A box of instrument connections hangs at the front of a wind tunnel model support. This cover closes one side of it against wind and stray hot air, and stays on for good.

- Datum: the yaw axis and the pitch axis's level. Distances are ahead of the one and below the other.
- It sits on one face of a flat steel frame, 3 mm from the middle plane. The frame's outer edges lie at 530 and 356 mm (245 below), 570 and 268 (430), 580 and 244 (600), 578 and 244 (750), 462 and 268 (872).
- Inside: a box reaching 48 mm from the middle plane, 363 to 487 ahead, 464 to 654 below. Its foot, 4 mm high, spans 343 to 507 ahead and stands on a 6 mm shelf that spans 340 to 510.
- Three 36 mm conduits enter from above, the outermost reaching 56 mm from the middle plane.
- Under the cover the model's strut turns about the yaw axis, its top 883 mm below.
- Wind up to 30 m/s.
- One a year.

The cover carries only wind, but it has to curve two ways round the box. Glass fibre felt stretched over a form, stiffened and trimmed, takes that shape without a press tool, and glass stands stray hot air.

The skin is 6 mm thick and 627 mm long. Its inner edge runs some 15 to 25 mm inside the frame's outline, but only about 5 to 10 mm, measured ahead, on the slope at the lower front. The rim lands on steel along both sides and is cemented there. On that slope the steel is too narrow for it: the 6 mm skin takes about 8 mm measured ahead, so up to about 3 mm of the rim hangs over the frame's edge. A fillet of cement along that edge must close and hold it. No screws are needed, as it never comes off.

Inside, it is up to about 78 mm deep. The widest line lies forward of the middle, which makes a blunt front and a longer taper behind. The tightest places are the outermost conduit and the box's rear corner, where a few millimetres stay free.

The skin narrows upward to the conduits and again at the bottom. Both ends are trimmed flat and left open; the conduits come in through the upper one.

The part in build123d (millimetres):

```python
"""Far front wrap. x runs down from 245 below the pitch axis's level, y ahead from the yaw axis, z outward from the frame's face. The rows are written with y aft, and the skin is mirrored at the end."""

import math
from build123d import *

def sin(a):
    return math.sin(math.radians(a))


def cos(a):
    return math.cos(math.radians(a))


WRAP_T, WRAP_PAST = 6, 14
FRONT_WRAP_L = 627
FRONT_WRAP_LEAN = 0.3
FRONT_WRAP = [(-12, -508, -378, 58), (185, -548, -290, 72), (355, -558, -266, 74), (505, -556, -266, 74), (639, -440, -290, 46)]


def wrap_sections(rows, lean, full):
    """Open outlines of a wrap's inner face, running a little past its rim. lean: how far the widest line lies forward; full: 1 is an ellipse, less is squarer."""
    def outline(x, y0, y1, deep):
        return [(x, (y0 + y1) / 2 - (y1 - y0) / 2 * math.copysign(abs(cos(t)) ** full, cos(t)), (deep + WRAP_PAST) * abs(sin(t)) ** full * (1 + lean * cos(t)) - WRAP_PAST) for t in range(0, 181, 30)]
    return [Edge.make_spline(outline(*row), [(0, 0, 1), (0, 0, -1)]) for row in rows]


FRONT_WRAP_SHAPE = (FRONT_WRAP, FRONT_WRAP_LEAN, 1)


def wrap(shape, length):
    skin = Shell.make_loft([Wire([edge]) for edge in wrap_sections(*shape)]).faces()[0]
    with BuildPart() as part:
        add(Solid.thicken(skin if skin.normal_at(0.5, 0.5).Z > 0 else -skin, WRAP_T))
        Box(length, 4 * length, 2 * length, align=(Align.MIN, Align.CENTER, Align.MIN), mode=Mode.INTERSECT)
    return part.part


with BuildPart() as part:
    add(mirror(wrap(FRONT_WRAP_SHAPE, FRONT_WRAP_L), about=Plane.XZ, mode=Mode.PRIVATE))

result = part.part
```
